- Turned by a key lock, it blocks the upward travel of a latch's tail.
- Datum: the lock's axis; x toward the latch, y up.
- Lock: tail 5.4 x 4.8 mm with flats, 1.4 mm high, with an M3 screw and a 7 mm washer to clamp the cam. It turns 90 degrees to its own stop, which the cam must not spoil.
- Latch tail at rest: top edge at y = -1.0, starting at x = 6.0. It rises 4 mm when free.
- Behind the tail the latch has a notch whose floor is at x = 10.4.
- Locked, the cam stands over the tail; unlocked, it is clear of the whole travel.
- Load: 80 N upwards from the tail.
- Dry indoor air, 100,000 a year.

A flat plate does this, so the cam is stamped from 1.5 mm steel DC01, tumbled and blackened.

Its lobe reaches 9.4 mm, over the tail but short of the notch's floor. The working edge lies 0.6 mm off the axis, so it stops 0.4 mm above the tail and the lock reaches its own stop first. The edge has a short land 5.6 to 7 mm out and then falls away. The tail therefore bears close to the axis: 80 N × 6.3 mm is about 0.5 Nm on the lock.

Unlocked, the lobe points up and the body reaches only 5 mm toward the latch, 1 mm short of the tail.

The hole is 0.05 mm larger than the lock's tail each way, to keep the turning play small. The narrowest web, at a corner of the hole, is 1.7 mm, a little more than the thickness.

The part in CadQuery (millimetres):

```python
"""Cam."""

import cadquery as cq

DRIVE = (5.4, 4.8, 0.75)
DRIVE_PLAY = 0.05
CAM_T = 1.5
CAM_R = 5
CAM_REACH = 9.4
CAM_LOBE = (-3.4, 0.6)
CAM_LAND = (5.6, 7)
CAM_OUTLINE = [(-CAM_R, -CAM_R, 4.9), (CAM_R, -CAM_R, 4.9), (CAM_R, 2.8, 2.8), (CAM_LOBE[1], CAM_LAND[0], 0.8), (CAM_LOBE[1], CAM_LAND[1], 1),
               (0, CAM_REACH, 1), (CAM_LOBE[0], CAM_REACH, 1), (-CAM_R, 1, 4)]
CAM_HOLE = (DRIVE[0] + DRIVE_PLAY, DRIVE[1] + DRIVE_PLAY, DRIVE[2])

cam = cq.Workplane("XY").polyline([c[:2] for c in CAM_OUTLINE]).close().extrude(CAM_T)
for u, v, r in CAM_OUTLINE:
    cam = cam.edges(cq.selectors.NearestToPointSelector((u, v, CAM_T / 2))).fillet(r)

hole = (
    cq.Workplane("XY")
    .rect(CAM_HOLE[0], CAM_HOLE[1])
    .extrude(CAM_T)
    .edges("|Z")
    .fillet(CAM_HOLE[2])
)

result = cam.cut(hole)
```
